At the rod end of an electric cylinder, one part closes the barrel, guides the rod and bolts the whole to its machine. Datum: the barrel's end face, on the rod's axis, outward positive.

The barrel is 110 mm square with a 102 mm seat 8.5 mm deep, a 98 x 2 O-ring and a 10 mm dowel at (42, 42). Four 15 mm tie rods at (±41, ±63) end at +31; above +10 they are M12, for a nut and a 24 mm washer. The machine offers a flat face of 125 x 205 mm, a 90 mm bore and M12 bolts at (±15, ±74). Inside go a greased bushing 70 x 28 for the 63 mm rod, a 75 x 7 wiper and a buffer ring, 88 outside, 73 bore and 15 thick, against the inner face. Thrust peaks at 34 kN both ways. 300 a year.

The machine's face must seat flat, so the tie-rod nuts have to disappear. I mill the plate from 6061-T6, 110 x 184 x 32 mm, and anodise it. Nut pockets 26 mm wide and 17 mm deep keep rod ends and nuts below the face and leave 15 mm of metal under each washer. The price is a wall of only 1 mm at the plate's sides.

The barrel spigot and the bushing's seat are cut in one set-up, so the rod runs true to the barrel. On the outside a boss of 89.9 x 5 mm centres the cylinder.

Each M12 bolt pulls 34,350 / 4 = 8.6 kN at peak, on 20 mm of thread. The buffer is pressed 3 mm deep into an 87.4 mm seat; beyond that the spigot opens to 94 mm, so the ring can bulge. A side drilling feeds the bushing with grease.

The part in FreeCAD (millimetres):

```python
"""Front plate."""

import FreeCAD as App
import Part
from FreeCAD import Vector

LEAD_IN = 0.8  # chamfer at bores and spigots
PILOT_PLAY = 0.1
PITCH = {3: 0.5, 4: 0.7, 5: 0.8, 6: 1, 8: 1.25, 10: 1.5, 12: 1.75}
REAMED, REAM_ROOM = 0.2, 1  # a reamer's stock, and the drilled depth under it
NIPPLE_THREAD, GREASE_WAY = 8, 2.5  # depth of a grease nipple's M6 hole, and the drilling behind it
FRAME = 110
SPIGOT_D = 102
SPIGOT_H = 8
RING_CORD = 2
RING_AT = 3.6
RING_GROOVE_D, RING_GROOVE_W = SPIGOT_D - 1.6 * RING_CORD, 2.8  # squeezes it by a fifth
CORNER = 42  # the barrel dowel's place, in x and in y
DOWEL_D = 10
DOWEL_L = 20
FRONT_W = 184
FRONT_T = 32
FRONT_R = 8
BOSS_D, BOSS_H = 90, 5  # centres the cylinder in its machine
MOUNT_X, MOUNT_Y, MOUNT_THREAD = 15, 74, 20  # four M12
TIE_X = 41
TIE_Y = 63
TIE_HOLE, NUT_POCKET_D, NUT_POCKET_DEPTH = 15.5, 26, 17
BUSH_D = 70
BUSH_L = 28
ROD_WAY = 65
WIPER_D = 75
WIPER_H = 7
FRONT_BUFFER = (88, 73, 15)  # outside, bore, thickness
BUFFER_GRIP, BUFFER_SEAT = 0.6, 3  # interference and depth of a buffer's seat
WELL_D = 94  # room in the spigot for the buffer to bulge
UP, DOWN = Vector(0, 0, 1), Vector(0, 0, -1)


def four(x, y):
    """Four places, mirrored about x = 0 and y = 0."""
    return [(x, y), (-x, y), (-x, -y), (x, -y)]


def chamfered(rows):
    """Rows of (diameter, z) or (diameter, z, chamfer) as corner points (radius, 0, z)."""
    corners, points = [Vector(row[0] / 2, 0, row[1]) for row in rows], []
    for k, row in enumerate(rows):
        here = corners[k]
        if len(row) == 2:
            points.append(here)
        else:
            points += [here + (other - here).normalize() * row[2] for other in (corners[k - 1], corners[(k + 1) % len(rows)])]
    return points


def turned(*rows):
    """A solid revolved about z from its half section."""
    points = chamfered(rows)
    section = Part.Face(Part.makePolygon(points + [points[0]]))
    return section.revolve(Vector(0, 0, 0), UP, 360)


def mouth(d, z, inward):
    """The two rows of a bore's lead-in, from its face inward."""
    return [(d + 2 * LEAD_IN, z), (d, z + inward * LEAD_IN)]


def drilled_depth(size, thread):
    return thread + 3 * PITCH[size]


def plain_hole(d, depth, point, way):
    return [Part.makeCylinder(d / 2, depth, point, way)]


def tapped_hole(size, thread, point, way):
    """A blind tapped hole, from its mouth the given way."""
    return (plain_hole(size, thread, point, way)
            + plain_hole(round(size - PITCH[size], 1), drilled_depth(size, thread), point, way))


def dowel_hole(d, depth, point, way):
    """A blind reamed hole, with the drill's way under it."""
    return (plain_hole(d, depth, point, way)
            + plain_hole(round(d - REAMED, 1), depth + REAM_ROOM, point, way))


def grease_hole(depth, point, way):
    """A nipple's tapped hole and the way behind it."""
    return tapped_hole(6, NIPPLE_THREAD, point, way) + plain_hole(GREASE_WAY, depth, point, way)


TIE_RODS = four(TIE_X, TIE_Y)


def spigot_rows(face, way):
    """The barrel's spigot with its O-ring groove, from the face that the barrel stands on."""
    d, near, far = SPIGOT_D - PILOT_PLAY, RING_AT - RING_GROOVE_W / 2, RING_AT + RING_GROOVE_W / 2
    return [(d, face), (d, face + way * near), (RING_GROOVE_D, face + way * near), (RING_GROOVE_D, face + way * far), (d, face + way * far), (d, face + way * SPIGOT_H, LEAD_IN)]


FRONT_TOP = FRONT_T + BOSS_H
BUSH_NIPPLE = (Vector(FRAME / 2, 0, BUSH_L / 2), Vector(-1, 0, 0))

plate = Part.makeBox(FRAME, FRONT_W, FRONT_T, Vector(-FRAME / 2, -FRONT_W / 2, 0))
plate = plate.makeFillet(FRONT_R, [e for e in plate.Edges if abs(e.Length - FRONT_T) < 1e-6])
spigot = turned((0, 0), *spigot_rows(0, -1), (0, -SPIGOT_H))
boss = turned((0, FRONT_T), (BOSS_D - PILOT_PLAY, FRONT_T), (BOSS_D - PILOT_PLAY, FRONT_TOP, LEAD_IN), (0, FRONT_TOP))
plate = plate.fuse(spigot).fuse(boss).removeSplitter()

seat = FRONT_BUFFER[0] - BUFFER_GRIP
bore = turned((0, -SPIGOT_H), (WELL_D, -SPIGOT_H), (WELL_D, -BUFFER_SEAT), (seat, -BUFFER_SEAT, LEAD_IN), (seat, 0), (BUSH_D, 0, LEAD_IN), (BUSH_D, BUSH_L), (ROD_WAY, BUSH_L),
              (ROD_WAY, FRONT_TOP - WIPER_H), (WIPER_D, FRONT_TOP - WIPER_H), *mouth(WIPER_D, FRONT_TOP, -1)[::-1], (0, FRONT_TOP))
plate = plate.cut(bore)

holes = []
for x, y in TIE_RODS:
    holes += plain_hole(TIE_HOLE, FRONT_T, Vector(x, y, FRONT_T), DOWN)
    holes += plain_hole(NUT_POCKET_D, NUT_POCKET_DEPTH, Vector(x, y, FRONT_T), DOWN)
for x, y in four(MOUNT_X, MOUNT_Y):
    holes += tapped_hole(12, MOUNT_THREAD, Vector(x, y, FRONT_T), DOWN)
holes += dowel_hole(DOWEL_D, DOWEL_L / 2, Vector(CORNER, CORNER, 0), UP)
holes += grease_hole(FRAME / 2, *BUSH_NIPPLE)
for hole in holes:
    plate = plate.cut(hole)

result = plate.removeSplitter()
Part.show(result)
```
